Four hinges carry a steel enclosure door, and this is the door's half of each, 12,000 a year, usable either way up and exposed to hosed water. From the hinge axis, the mounting plate lies 12.5 mm toward the door's face, with two M6 studs 18 mm inboard and 14 mm above and below the hinge's middle, each on a collar 14 mm across and 1 mm high; the door's flange is 10.5 mm outboard and its gasket 33 mm inboard. The part turns on a 5.9 mm pin about the cabinet arm's knuckle, 11 mm across and 35.3 mm long, which comes in from inboard and needs about 2.5 mm of end play; it may carry the loaded door's whole 795 N, and at 120 degrees it stops the door with 17 Nm against a flat face on the arm, 35 mm wide, in a plane through the axis.

At 12,000 a year, lugs, foot and stop come cheapest in one zinc die casting with 1 degree of draft. Only the 6 mm bore is drilled and reamed, through both lugs in line.

The lugs stand 37.9 mm apart at the axis, which gives the end play. If one hinge carries the whole door, 795 N acts 8.5 mm above the lug's root. On a section 17 x 6.1 mm that makes 6,760 / 105 = 64 MPa.

The gap is open inboard for the arm. Outboard, a shoulder joins the lugs, and its top is level with the axis, so it meets the arm's radial face flat. At a mean radius of 7.6 mm, 17 Nm presses with 2,240 N on about 3.4 x 35 mm, or 19 MPa.

The foot is 4 mm thick and ends 1 mm short of the flange. Recesses 15 mm across and 1 mm deep take the stud collars, so it lies flat on the plate. Its two ends are alike, so it works either way up.

CAD program (FreeCAD, mm):

```python
"""Hinge fork. The door's half. The shoulder between its lugs meets the arm when the door is wide open.

x counts outboard from the hinge axis, y along it from the hinge's middle, z from the mounting plate toward the cabinet.
"""

import math

import FreeCAD as App
import Part
from FreeCAD import Vector

SHEET = 1.5
DRAFT = 1
ROOT_R = 0.6
PLAY = 0.2
M6_HOLE = 7
COLLAR_D = 14
COLLAR_T = 1
HINGE_DEPTH = 17
HINGE_PLATE_T = 3
FORK_DEPTH = SHEET + HINGE_PLATE_T
KNUCKLE_R = 5.5
KNUCKLE_L = 36
HINGE_BORE = 6
BORE_MOUTH = 7.5
LUG_T = 6
DROP = 1  # hung either way up, the door is drawn so far below the middles of its arms; it rests at half the end play, 1.3
FORK_T, FORK_X, FORK_AXIS, FORK_GAP = 4, (-27, 9.5), HINGE_DEPTH - FORK_DEPTH, KNUCKLE_L + 2 * (DROP - PLAY)
FORK_L = KNUCKLE_L + 2 * (DROP + LUG_T)
FORK_STUDS = [(-18, y) for y in (-14, 14)]


def rounded(left, right, width, radius, z, grow=0):
    """A rounded rectangle at the level z, grown on every side."""
    x0, x1, y, r = left - grow, right + grow, width / 2 + grow, radius + grow
    k = r * (1 - math.sqrt(0.5))
    return Part.Wire([
        Part.LineSegment(Vector(x0 + r, -y, z), Vector(x1 - r, -y, z)).toShape(),
        Part.Arc(Vector(x1 - r, -y, z), Vector(x1 - k, -y + k, z), Vector(x1, -y + r, z)).toShape(),
        Part.LineSegment(Vector(x1, -y + r, z), Vector(x1, y - r, z)).toShape(),
        Part.Arc(Vector(x1, y - r, z), Vector(x1 - k, y - k, z), Vector(x1 - r, y, z)).toShape(),
        Part.LineSegment(Vector(x1 - r, y, z), Vector(x0 + r, y, z)).toShape(),
        Part.Arc(Vector(x0 + r, y, z), Vector(x0 + k, y - k, z), Vector(x0, y - r, z)).toShape(),
        Part.LineSegment(Vector(x0, y - r, z), Vector(x0, -y + r, z)).toShape(),
        Part.Arc(Vector(x0, -y + r, z), Vector(x0 + k, -y + k, z), Vector(x0 + r, -y, z)).toShape(),
    ])


def drafted(left, right, width, radius, z, height, draft):
    """An upright rounded block with its draft, wider at the top if that is positive."""
    grow = height * math.tan(math.radians(draft))
    return Part.makeLoft([rounded(left, right, width, radius, z),
                          rounded(left, right, width, radius, z + height, grow)], True, True)


def roots(part, z, way=1):
    """The inside corners at which walls rise (or hang) from the level z."""
    level = [e for e in part.Edges if all(abs(v.Z - z) < 0.01 for v in e.Vertexes)]
    found = []
    for edge in level:
        middle = edge.valueAt((edge.FirstParameter + edge.LastParameter) / 2)
        if part.distToShape(Part.Vertex(middle + Vector(0, 0, 0.3 * way)))[0] < 0.2:
            found.append(edge)
    return found


def bore_mouths(length, axis):
    """Both ends of a hinge's bore, in faces that are drafted from that length at the base."""
    y = length / 2 - axis * math.tan(math.radians(DRAFT))
    return [(Vector(0, s * y, axis), Vector(0, s, 0)) for s in (-1, 1)]


drilled = True

left, right = FORK_X
block = drafted(left, right, FORK_L, 1.5, 0, FORK_AXIS + KNUCKLE_R + 1, -DRAFT)

# side profile, with some excess where the block itself is the limit
outline = Part.makePolygon([
    Vector(-KNUCKLE_R, -FORK_L, FORK_AXIS),
    Vector(-KNUCKLE_R - 2, -FORK_L, FORK_T),
    Vector(left - 1, -FORK_L, FORK_T),
    Vector(left - 1, -FORK_L, -1),
    Vector(right + 1, -FORK_L, -1),
    Vector(right + 1, -FORK_L, FORK_AXIS),
    Vector(KNUCKLE_R, -FORK_L, FORK_AXIS),
])
knuckle = Part.Arc(Vector(KNUCKLE_R, -FORK_L, FORK_AXIS),
                   Vector(0, -FORK_L, FORK_AXIS + KNUCKLE_R),
                   Vector(-KNUCKLE_R, -FORK_L, FORK_AXIS)).toShape()
profile = Part.Face(Part.Wire(outline.Edges + [knuckle]))
fork = block.common(profile.extrude(Vector(0, 2 * FORK_L, 0)))

gap_end = KNUCKLE_R + PLAY
gap = drafted(gap_end - FORK_L, gap_end, FORK_GAP, ROOT_R + 0.1, FORK_T, FORK_AXIS + KNUCKLE_R, DRAFT)
fork = fork.cut(gap).removeSplitter()
fork = fork.makeFillet(ROOT_R, roots(fork, FORK_T))

for x, y in FORK_STUDS:
    fork = fork.cut(Part.makeCylinder(M6_HOLE / 2, 2 * FORK_T, Vector(x, y, 0)))
    fork = fork.cut(Part.makeCylinder(COLLAR_D / 2 + 0.5, COLLAR_T, Vector(x, y, 0)))

if drilled:
    for mouth, outward in bore_mouths(FORK_L, FORK_AXIS):
        inward = outward * -1
        bore = Part.makeCylinder(HINGE_BORE / 2, FORK_L / 2, mouth, inward)
        sink = Part.makeCone(BORE_MOUTH / 2, HINGE_BORE / 2, (BORE_MOUTH - HINGE_BORE) / 2, mouth, inward)
        clearance = Part.makeCylinder(BORE_MOUTH / 2, LUG_T, mouth, outward)
        fork = fork.cut(bore.multiFuse([sink, clearance]))

result = fork.removeSplitter()
Part.show(result)
```
